A spring presses this tyre onto a flat steel rail face, 12.5 mm from the roller's axis, and its stiffness helps to keep a magnet carriage centred. It sits on a steel hub 17 mm across and 11 mm wide that has a round groove in the middle, 0.3 mm deep. It carries 240 N all day and 300 N at rail joints, at up to 4 m/s, with no oil and with paper dust about. On one side a flat face stands 5.9 mm from the tyre's middle. It ends 11.1 mm from the roller's axis, where a hollow radius of 2.6 mm leads into a wall that slopes outward at 45° past the tyre's edge. Per year, 6,000 are fitted.

Dry running rules out a steel tread, and the centring duty rules out soft polyurethane. PA6 is stiff, slides well and forgives dust.

I mould it straight onto the hub. A pushed-on ring could creep; this one shrinks tight, and a rib in its bore fills the hub's groove and holds it sideways. The tread is then turned true to the bearing seats, since moulding alone would leave it out of round.

The axis height sets the diameter at 25 mm, which gives 4 mm of nylon. The width is the hub's full 11 mm. The edges are rounded to 0.8 mm so that a slight tilt does not dig a corner into the rail, and 9.4 mm of flat tread remains. The rounding also keeps the edge about 0.26 mm clear of the hollow radius beside it, which a sharp edge would touch. With moist nylon at 1.4 GPa, 300 N makes a contact pressure of about 37 MPa. Wear in dust has to be tested.

The part in build123d (millimetres):

```python
"""Long sprung tyre."""

from types import SimpleNamespace
from build123d import *

KEY_GROOVE_R, KEY_GROOVE_DEPTH = 3, 0.3  # a round groove locks the tyre on its hub
TYRE_R = 0.8
LONG = SimpleNamespace(
    name="Long", grams=665, at=(0, 0), yaw=0,
    length=70, width=74, height=80.5, shoulder_z=64, end_z=54, floor_z=35, row_z=50,
    wall_y=28, crease_z=22.3, ceiling_z=70.3, relief_y=12.7, relief_r=4.5,
    boss_w=31, boss_z=71.8, slot_w=15.4, cap_screw_x=11.6, middle_screw_leg=2,
    roller_x=24, fixed_d=21, sprung_d=25, roller_w=11, hub_d=17, plugged=True,
    flange_d=10, head_d=8.5, head_h=2.6, socket_d=4.5,
)


def key_groove(m):
    with BuildSketch(Plane.XZ) as section:
        with Locations((m.hub_d / 2 - KEY_GROOVE_DEPTH + KEY_GROOVE_R, 0)):
            Circle(KEY_GROOVE_R)
        Rectangle(m.hub_d, m.roller_w, mode=Mode.INTERSECT)
    return section.sketch


m = LONG
d = LONG.sprung_d

with BuildPart() as part:
    Cylinder(d / 2, m.roller_w)
    fillet(part.edges().filter_by(GeomType.CIRCLE), TYRE_R)
    Hole(m.hub_d / 2)
    revolve(key_groove(m), Axis.Z)

result = part.part
```
